Two of these uprights carry a tablet holder at the back of a robot, each hidden in a slim plastic cover that leaves 20.2 mm inside. Measured from the deck, each stands in a 20.2 mm bore of a 6 mm foot plate, rises vertically to a knee at 591 mm and then leans 23° forward, where the holder is fixed on the rear face with M4 screws 66 and 134 mm beyond the knee; a steel web is welded behind it up to 546 mm, and a thin two-wire lead has to run up inside. People lean on the holder with up to 250 N, shared by the pair, 760 mm above the deck and from any side; 400 uprights a year.

The lead wants a hollow section and the cover allows 20 mm, so this is a round steel tube, 20 mm outside, bent once by 23° at a centre-line radius of 60 mm.

The wall is 4 mm, because the threads for the holder's screws are tapped straight into it: an M4 gets more than five turns, with no nuts inside. The bore of 12 mm still passes the lead.

Each tube takes 125 N. Pushed fore and aft, it bends most just above the web, with 125 x 214/684 = 39 MPa. Pushed sideways, the web hardly helps, and the foot sees 125 x 754/684 = 138 MPa even if the holder ties nothing together. S235 yields at 235 MPa.

The lower end stops half way down the foot's bore, which leaves a recess for a weld underneath. The upper end runs 142 mm past the knee, 8 mm beyond the last screw. It is coated after welding.

CAD program (build123d, mm):

```python
"""Spine. It stands half way down in the bore of its foot"""

import math
from build123d import *

KNEE_Z = 897
HOLDER_TILT = 23
SPINE_D, SPINE_WALL, SPINE_BEND, SPINE_TOP, SPINE_SCREWS = 20, 4, 60, 142, (66, 134)
FOOT = (96, 56, 6)
DECK_Z = 300
DECK_T = 6
DECK_TOP = DECK_Z + DECK_T


def spine_screws():
    return [Pos(0, 0, KNEE_Z - DECK_TOP) * Rot(0, HOLDER_TILT, 0) * Pos(-SPINE_D / 2, 0, s) * Rot(0, -90, 0) for s in SPINE_SCREWS]


knee, tilt = KNEE_Z - DECK_TOP, math.radians(HOLDER_TILT)
with BuildPart() as spine:
    with BuildLine(Plane.XZ):
        FilletPolyline((0, FOOT[2] / 2), (0, knee), (SPINE_TOP * math.sin(tilt), knee + SPINE_TOP * math.cos(tilt)), radius=SPINE_BEND)
    with BuildSketch(Plane.XY.offset(FOOT[2] / 2)):
        Circle(SPINE_D / 2)
        Circle(SPINE_D / 2 - SPINE_WALL, mode=Mode.SUBTRACT)
    sweep()
    with Locations(spine_screws()):
        Cylinder(2, 4 * SPINE_WALL, mode=Mode.SUBTRACT)

result = spine.part
```
